- River water cools a thruster motor by flowing in through the back of the spinning propeller hub. This part keeps sand out of that flow.
- Datum: hub axis, on the hub's flat 33 mm back face.
- Inlets to cover: four 4.5 mm holes at 9.5 mm radius, 60° either side of the line through the screws.
- Two M3 screws at 8 mm radius, which also hold the propeller.
- The narrowest gaps inside the motor are 0.5 and 0.6 mm.
- A fixed cone stands close behind: its rim is 1 mm off the face, 29 mm wide inside, and narrows to 25 mm at 3 mm depth.
- Up to 8,000 rpm, always wet. 240 a year.

A grain that passes the inlet must also pass everything behind it. With 0.5 mm as the tightest gap, I make the openings 0.3 mm wide.

A flat disc of 0.3 mm 316 shim does the job, laser-cut, deburred and passivated. It is 26 mm across: enough to cover all four inlets, which reach 11.75 mm radius, and small enough to clear the cone's rim. The propeller's own two screws clamp it through 3.4 mm holes, so it adds no fixings and comes off with them for cleaning. The fixed cone hides their heads, so motor and cone must be parted first.

Each inlet gets a row of four slots, 4 mm long at 1.1 mm pitch, leaving 0.8 mm bars between them. Allowing for the round edge of the holes behind, about 17 mm² stays open in all. The disc spins with the hub, so grains that it stops are thrown outward.

The part in CadQuery (millimetres):

```python
"""Flush screen. Lies on the hub's back under the propeller's screws, with a row of slots over each flush hole; as it spins, it throws off the sand that it stops."""

import cadquery as cq

M3_CLEAR = 3.4
CAP_SCREW_R = 8
FLUSH_R = 9.5
FLUSH_ANGLES = (60, 120, 240, 300)
SCREEN_D, SCREEN_T, SCREEN_SLOT, SCREEN_SLOT_L, SCREEN_PITCH, SCREEN_SLOTS = 26, 0.3, 0.3, 4, 1.1, 4  # its slots are finer than the narrowest gaps inside the motor

screen = (
    cq.Workplane("XY")
    .circle(SCREEN_D / 2)
    .extrude(SCREEN_T)
    .cut(
        cq.Workplane("XY")
        .pushPoints([(CAP_SCREW_R, 0), (-CAP_SCREW_R, 0)])
        .circle(M3_CLEAR / 2)
        .extrude(SCREEN_T)
    )
)

slots = (
    cq.Workplane("XY", origin=(FLUSH_R, 0, 0))
    .rarray(1, SCREEN_PITCH, 1, SCREEN_SLOTS)
    .slot2D(SCREEN_SLOT_L, SCREEN_SLOT)
    .extrude(SCREEN_T)
)
for a in FLUSH_ANGLES:
    screen = screen.cut(slots.rotate((0, 0, 0), (0, 0, 1), a))

result = screen
```
